- Purpose: stiffen an exoskeleton's yoke plate where it widens below the shoulder hinges, and leave a way for two cable looms.
- Datum: centre plane, the plate's rear face, and the lower edge of the stiffened zone.
- Yoke plate: 10 thick, thinned to 2 in pockets. It offers M3 threads at x ±29.5, heights 4.5 and 18.5.
- Above: a cover post stands on this part at height 23.
- Looms: two of 4 mm, rising side by side near the centre plane along the plate's rear face. They are laid with their plugs on.
- Room: 80 wide and 40 deep behind the plate.
- Load: the plate bends under about 70 N m when both arms reach forward.
- The rear face is in plain view.
- 300 a year, used indoors.

Depth stiffens a plate far better than thickness, so this is a bridge 36 mm deep behind it and 23 high. It tapers from 72 mm wide at the foot to 68 at the top.

A channel 49 wide and 25 deep faces the plate. The looms pass through it with room for their plugs, and two legs about 10 mm wide carry the block's ends down to the plate. Four M3 × 40 screws run the full depth of the legs, with their heads sunk 4 mm.

The 11 mm web behind the channel would be needlessly heavy if solid. Three triangular pockets, 8 deep, leave a 3 mm floor and diagonal ribs, which keep it stiff in shear.

6061 is enough, since the plate itself carries the main bending. All pockets and counterbores are milled from the rear in one clamping, then the channel from the other side.

CAD program (OpenSCAD, mm):

```openscad
// Truss block.

$fn = 96;
eps = 0.01;

FRAME_Y = 72;
TRUSS_Z = [411, 434];
TRUSS_HALF = [36, 33];
TRUSS_Y = 36;
TRUSS_SCREWS = [for (x = [29.5, -29.5], z = [415.5, 429.5]) [x, z]];
CLEARANCE = 3.4;  // M3

// A whole outline from its right half.
function mirrored(half) =
    concat(half, [for (i = [len(half) - 1 : -1 : 0]) [-half[i][0], half[i][1]]]);

// The plane at y with x and z as its axes; it looks toward -y.
module upright(y) {
    translate([0, y, 0]) rotate([90, 0, 0]) children();
}

// A hole down from z = 0, with a well for the screw head.
module counterbored(d, well, well_deep, depth) {
    translate([0, 0, -well_deep]) cylinder(d = well, h = well_deep + eps);
    translate([0, 0, -depth - eps]) cylinder(d = d, h = depth + eps);
}

module rounded_polygon(corners, radius) {
    offset(r = radius) offset(delta = -radius) polygon(corners);
}

// Stiffens the yoke plate and bridges the looms. Drawn in its place on the frame: the plate's rear face is at y = 72,
// the block stands behind it toward -y, and height 0 is at z = 411.
module truss_block() {
    deep = FRAME_Y - TRUSS_Y;
    low = TRUSS_Z[0];
    high = TRUSS_Z[1];
    pocket = 8;

    difference() {
        upright(TRUSS_Y)
            translate([0, 0, -deep])
                linear_extrude(deep)
                    rounded_polygon(mirrored([[TRUSS_HALF[0], low], [TRUSS_HALF[1] + 1, high]]), 1.5);

        upright(TRUSS_Y)
            translate([0, 0, -pocket])
                linear_extrude(pocket + eps) {
                    rounded_polygon([[0, low + 2], [10.5, high - 3], [-10.5, high - 3]], 1.6);
                    for (side = [1, -1])
                        rounded_polygon([[side * 4, low + 3], [side * 25, low + 3], [side * 14.5, high - 2]], 1.6);
                }

        translate([-49 / 2, FRAME_Y + 10 - (deep - 1), low - eps])
            cube([49, 2 * deep - 2, high - low + 2 * eps]);

        upright(TRUSS_Y)
            for (spot = TRUSS_SCREWS)
                translate(spot) counterbored(CLEARANCE, 6, 4, deep);
    }
}

truss_block();
```
